A camera cart's push handle has telescopic side tubes joined by a cross tube. This part makes the joint on the left side. 150 are needed a year.

Datum: where the side tube's axis meets the cross tube's.
- Lower tube: 32 mm outside (up to 0.15 large). It ends at the datum and stays fixed.
- Upper tube: 24 mm outside (up to 0.15 large), on the same axis. It slides through and is locked at any length with a hand tool. The other joints must stay tight meanwhile.
- A 26.3 mm guide on the upper tube's end must stop here at full length.
- Cross tube: 25 mm outside (up to 0.1 large), square to the others, toward the right. It ends 21 mm from the datum.
- Worst loads: 1.6 kN across the upper tube where it leaves the part, 200 N along it.
- Outdoor use.

Three tubes meet, and only one is moved in use, so this is three clamps in one block, milled from 6061-T6. The main bore is 32.2 mm up to the datum and 24.2 mm beyond. The step between them stops the 26.3 mm guide. Each half is 42 mm long, to carry the handle's bending.

A slit along the outer side opens both halves, and a cut across it separates them. Each has its own M6 screw, so loosening the upper one frees the sliding tube alone. To hold 200 N at a friction of 0.15, that clamp must press with 1.3 kN in all.

The cross tube enters a 25.15 mm bore, 40 mm deep. A ring this thick would resist closing, so a cross cut frees its lower jaw, and two M5 screws draw that jaw up. The cut ends in a drilled 5 mm root to spread the stress.

The model, in FreeCAD:

```python
"""Left tee."""

import math
import FreeCAD as App
import Part
from FreeCAD import Vector

SIDES = (1, -1)  # upper and lower half, along the side tube
X, Y, Z = Vector(1, 0, 0), Vector(0, 1, 0), Vector(0, 0, 1)
CLEAR = {5: 5.5, 6: 6.6, 8: 8.5}
LEAD = 0.5  # usual lead-in of a seat or thread
CORNER = 6.5
SLIT = 2  # saw cut of every clamp
TUBE_FIT = 0.2  # a clamp's bore over drawn tube, EN 754-7, which may be 0.15 large
CLOSE_FIT = 0.15  # the same over the end of a tube under 30, which may be 0.1 large
ROOT_D, ROOT_Z, JAW_CUT_Z = 5, 7, 6  # a jaw's cross cut runs past the thinnest wall, beside the tube's axis, and ends in a drilled root
LOWER_D = 32
UPPER_D = 24
CROSS_D = 25
TEE_HALF = 19
TEE_L = 42
TEE_CHAMFER = 8
TEE_ARM = 61
TEE_ARM_HALF = 16
TEE_FLOOR = 21
TEE_LUG, TEE_LUG_L, TEE_LUG_HALF, TEE_WEB, TEE_SCREW, TEE_WEB_SCREWS = 31.5, 26, 10.5, 27.5, (24.5, 29), [(-54, -21.5), (-40, -21.5)]
TEE_SAW_D, TEE_WEB_SAW_AT, TEE_CROSS_SLIT, TEE_JAW_SLIT = 100, (-70, -44), 5, -32
TEE_JAW_CUT = [(-TEE_WEB, 0), (TEE_ARM_HALF, JAW_CUT_Z)]  # its floor rises from the web's slit to the root


def hole(at, way, d, depth, step=(), lead=LEAD):
    """The cutter of a hole from its mouth along its way. step: diameter and depth of a wider mouth."""
    stages = [*([step] if step else []), (d, depth)]
    points, top = [Vector(0, 0, 0)], lead
    if lead:
        points.append(Vector(stages[0][0] / 2 + lead, 0, 0))
    for stage_d, stage_depth in stages:
        points += [Vector(stage_d / 2, 0, top), Vector(stage_d / 2, 0, stage_depth)]
        top = stage_depth
    points += [Vector(0, 0, top), points[0]]
    cutter = Part.Face(Part.makePolygon(points)).revolve(Vector(0, 0, 0), Z, 360)
    cutter.Placement = App.Placement(Vector(*at), App.Rotation(Z, way))
    return cutter


def clamp_hole(at, way, size, width):
    """Clear as far as the slit, tapped beyond it."""
    return hole(at, way, size, width, step=(CLEAR[size], width / 2))


def plate(points, half, rounds):
    """A right-angled polygon, extruded half each way; rounds: (corner's number, radius)."""
    corners = [Vector(x, y, -half) for x, y in points]
    radii = dict(rounds)
    bends = []  # start, middle and end of each corner
    for n, corner in enumerate(corners):
        r = radii.get(n, 0)
        back = (corners[n - 1] - corner).normalize()
        ahead = (corners[(n + 1) % len(corners)] - corner).normalize()
        middle = corner + (back + ahead) * (r * (1 - math.sqrt(0.5)))
        bends.append((corner + back * r, middle, corner + ahead * r))
    edges = []
    for n, (start, middle, stop) in enumerate(bends):
        edges.append(Part.LineSegment(bends[n - 1][2], start).toShape())
        if n in radii:
            edges.append(Part.Arc(start, middle, stop).toShape())
    return Part.Face(Part.Wire(edges)).extrude(Z * (2 * half))


def block(xs, ys, zs):
    return Part.makeBox(xs[1] - xs[0], ys[1] - ys[0], zs[1] - zs[0], Vector(xs[0], ys[0], zs[0]))


def tee_holes():
    return [hole((0, -TEE_L, 0), Y, LOWER_D + TUBE_FIT, TEE_L), hole((0, TEE_L, 0), -Y, UPPER_D + TUBE_FIT, TEE_L),
            hole((-TEE_ARM, 0, 0), X, CROSS_D + CLOSE_FIT, TEE_ARM - TEE_FLOOR),
            hole((TEE_JAW_SLIT, TEE_ARM_HALF, ROOT_Z), -Y, ROOT_D, 10, lead=0),
            *(clamp_hole((TEE_SCREW[0], s * TEE_SCREW[1], TEE_LUG_HALF), -Z, 6, 2 * TEE_LUG_HALF) for s in SIDES),
            *(clamp_hole((x, y, -TEE_LUG_HALF), Z, 5, 2 * TEE_LUG_HALF) for x, y in TEE_WEB_SCREWS)]


def tee_clamp():
    """Three slit clamps in one: for the lower tube, the sliding upper tube and the cross tube, whose lower jaw a cross cut frees."""
    h, end, arm, notch = TEE_HALF, TEE_L, TEE_ARM_HALF, TEE_L - TEE_LUG_L
    body = [(h, -end), (h, end), (-h, end), (-h, arm), (-TEE_ARM, arm), (-TEE_ARM, -arm), (-h, -arm), (-h, -end)]
    lugs = [(TEE_LUG, -end), (TEE_LUG, -notch), (h, -notch), (h, notch), (TEE_LUG, notch), (TEE_LUG, end), *body[2:5], (-TEE_ARM, -TEE_WEB), (-h, -TEE_WEB), (-h, -end)]

    part = plate(body, h, [(3, CORNER), (6, CORNER)])
    # the outer edges of the top and bottom, but for the tubes' ends
    rims = [e for e in part.Edges
            if abs(abs(e.CenterOfMass.z) - h) < 0.01
            and abs(e.CenterOfMass.y) < end - 0.1 and e.CenterOfMass.x > 0.1 - TEE_ARM]
    part = part.makeChamfer(TEE_CHAMFER, rims)
    part = part.fuse(plate(lugs, TEE_LUG_HALF, [(n, CORNER) for n in (2, 3, 7, 10)] + [(n, 5) for n in (0, 1, 4, 5, 9)])).removeSplitter()

    part = part.cut(block((0, TEE_LUG), (-end, end), (-SLIT / 2, SLIT / 2)))
    part = part.cut(block((0, TEE_LUG), (TEE_CROSS_SLIT - SLIT / 2, TEE_CROSS_SLIT + SLIT / 2), (-h, h)))
    jaw = [(-TEE_WEB, -h), (arm, -h), *TEE_JAW_CUT[::-1], (-TEE_WEB, -h)]
    jaw_wire = Part.makePolygon([Vector(TEE_JAW_SLIT - SLIT / 2, y, z) for y, z in jaw])
    part = part.cut(Part.Face(jaw_wire).extrude(X * SLIT))
    part = part.cut(Part.makeCylinder(TEE_SAW_D / 2, SLIT, Vector(*TEE_WEB_SAW_AT, -SLIT / 2), Z))
    for cutter in tee_holes():
        part = part.cut(cutter)
    return part.removeSplitter()


result = tee_clamp().mirror(Vector(0, 0, 0), X)
Part.show(result)
```
